A toothed belt runs along the right cheek of a welding robot's forearm, in an open cast room. This part closes it. Positions are x forward / z up in mm, on the forearm's axis, with the wrist at 640/0.

1. The cheek's edge follows arcs (centre, radius; minus means hollow): 640/0, 55; 628/260, -203; 372/-200, 300; 296/73, 24; 298/24, 28; 388/-78, -92; 520/-170, -150. Its machined rim is 5 mm wide.
2. M4 threads, 9 mm deep: 281/83, 280/20, 326/10, 414/17, 503/-6, 582/-26, 688/-8, 598/52, 460/80, 372/93.
3. Pulleys, screws and motor leads stand up to 11 mm out of the rim.
4. This side passes close to workpieces and clamps, near the arc. Expect spatter and scrapes, and keep the cover low.
5. It is opened to change or tension the belt.
6. 4,000 a year.

So near the arc, plastic would melt under spatter, and a pressed sheet could hardly follow this outline with ten sunk screws. Die-cast A380, painted, does both, and 4,000 a year pay for the die.

The contents stand 11 mm out. I allow 13 mm inside and a 3 mm wall, so the cover is 16 mm high. The walls follow the cheek's edge and lean in by 3°, which releases the casting and helps it slide past a clamp. The outer edge is rounded to 7 mm for the same reason.

Each screw sits in a notch in the edge, on 4 mm of metal, so no head stands above the cover and M4 × 12 screws reach 8 mm into their threads. The screw holes are cored in the die, which saves ten drilled holes a piece. The 3 mm wall rests wholly on the 5 mm rim, which leaves room for a bead of liquid gasket.

The part in FreeCAD (millimetres):

```python
"""Right cover."""

import math
import FreeCAD as App
import Part
from FreeCAD import Vector

UPPER_ARM = 640
DIE_DRAFT = 2
CLEARANCE = {3: 3.4, 4: 4.5, 5: 5.5, 6: 6.6, 8: 9, 10: 11, 16: 18}
CAP_HEAD = {3: (5.5, 2.5), 4: (7, 3), 5: (8.5, 4), 6: (10, 5), 8: (13, 6), 10: (16, 8), 16: (24, 14)}  # ISO 4762: head, key
COVER_WALL = 3
CHEEK_OUT = 80
SIDE_COVER_H = 16


def polar(radius, angle, x=0, y=0):
    return x + radius * math.cos(math.radians(angle)), y + radius * math.sin(math.radians(angle))


def inset(arcs, by):
    return [(x, y, radius - by) for x, y, radius in arcs]


def tangents(arcs):
    """The straight from each arc to the next, as (start, end, heading)."""
    lines = []
    for (x0, y0, r0), (x1, y1, r1) in zip(arcs, arcs[1:] + arcs[:1]):
        heading = math.degrees(math.atan2(y1 - y0, x1 - x0) - math.asin((r1 - r0) / math.hypot(x1 - x0, y1 - y0)))
        lines.append((polar(r0, heading - 90, x0, y0), polar(r1, heading - 90, x1, y1), heading))
    return lines


def contour(arcs, z=0):
    """The wire of a band wrapped round the arcs, at the height z."""
    lines = tangents(arcs)
    edges = []
    for (x, y, radius), before, line in zip(arcs, lines[-1:] + lines[:-1], lines):
        sweep = (line[2] - before[2]) % 360 - (360 if radius < 0 else 0)
        middle = polar(radius, before[2] - 90 + sweep / 2, x, y)
        edges.append(Part.Arc(Vector(*before[1], z), Vector(*middle, z), Vector(*line[0], z)).toShape())
        edges.append(Part.LineSegment(Vector(*line[0], z), Vector(*line[1], z)).toShape())
    return Part.Wire(edges)


def lobe(arcs, x, y, radius, flare, reach=16):
    """The outline of a screw's boss or notch, which runs out through the nearest edge of the arcs."""
    nearest = contour(arcs).distToShape(Part.Vertex(x, y, 0))[1][0][0]
    out = (nearest - Vector(x, y, 0)).normalize() * reach
    return [(x, y, radius), (x + out.x, y + out.y, radius + flare)]


def prism(arcs, height, draft, edge=0):
    """An outline extruded upwards with draft, its far edge rounded."""
    far = inset(arcs, height * math.tan(math.radians(draft)))
    part = Part.makeLoft([contour(arcs), contour(far, height)], True, True)
    if edge:
        part = part.makeFillet(edge, [e for e in part.Edges if e.CenterOfMass.z > 0.9 * height])
    return part


def slab(arcs, y0, y1, draft, edge=0):
    """A side outline (x, z) extruded across the robot from y0 to y1."""
    if y1 < y0:
        part, angle = prism(arcs, y0 - y1, draft, edge), 90
    else:
        part, angle = prism([(x, -z, radius) for x, z, radius in reversed(arcs)], y1 - y0, draft, edge), -90
    part.Placement = App.Placement(Vector(0, y0, 0), App.Rotation(Vector(1, 0, 0), angle))
    return part


CHEEK_ROOT = [(372, -200, 300), (296, 73, 24), (298, 24, 28), (388, -78, -92)]
CHEEK = [(UPPER_ARM, 0, 55), (628, 260, -203), *CHEEK_ROOT, (520, -170, -150)]
COVER_SCREWS = [(281, 83), (280, 20), (326, 10), (414, 17), (503, -6), (582, -26), (688, -8), (598, 52), (460, 80), (372, 93)]
COVER_LAND = 4  # under the head of a cover screw


def scallops(arcs, screws, size, y, height, land, flare=2):
    """The notches in a cover's edge for the heads of its screws, with their cored holes, and the bosses that these raise inside it."""
    lean = math.tan(math.radians(DIE_DRAFT))
    radius, crown = CAP_HEAD[size][0] / 2 + 1 + height * lean, y - (height + 1)
    notches = [slab(lobe(arcs, x, z, radius, flare), crown, y - land, DIE_DRAFT, 0.6) for x, z in screws]
    holes = [Part.makeCone(CLEARANCE[size] / 2, CLEARANCE[size] / 2 + 6 * lean, 6, Vector(x, y + 1, z), Vector(0, -1, 0)) for x, z in screws]
    return notches + holes, [slab(lobe(arcs, x, z, radius + COVER_WALL, flare), crown, y + 2, DIE_DRAFT) for x, z in screws]


def side_cover_forms():
    """The outer form of a side cover, and the room in it."""
    notches, bosses = scallops(CHEEK, COVER_SCREWS, 4, -CHEEK_OUT, SIDE_COVER_H, COVER_LAND)
    outer = slab(CHEEK, -CHEEK_OUT, -(CHEEK_OUT + SIDE_COVER_H), 3, 7)
    room = slab(inset(CHEEK, COVER_WALL), -(CHEEK_OUT - 1), -(CHEEK_OUT + SIDE_COVER_H - COVER_WALL), 3, 4)
    return outer.cut(notches), room.cut(bosses)


outer, room = side_cover_forms()
result = outer.cut(room).removeSplitter()
Part.show(result)
```
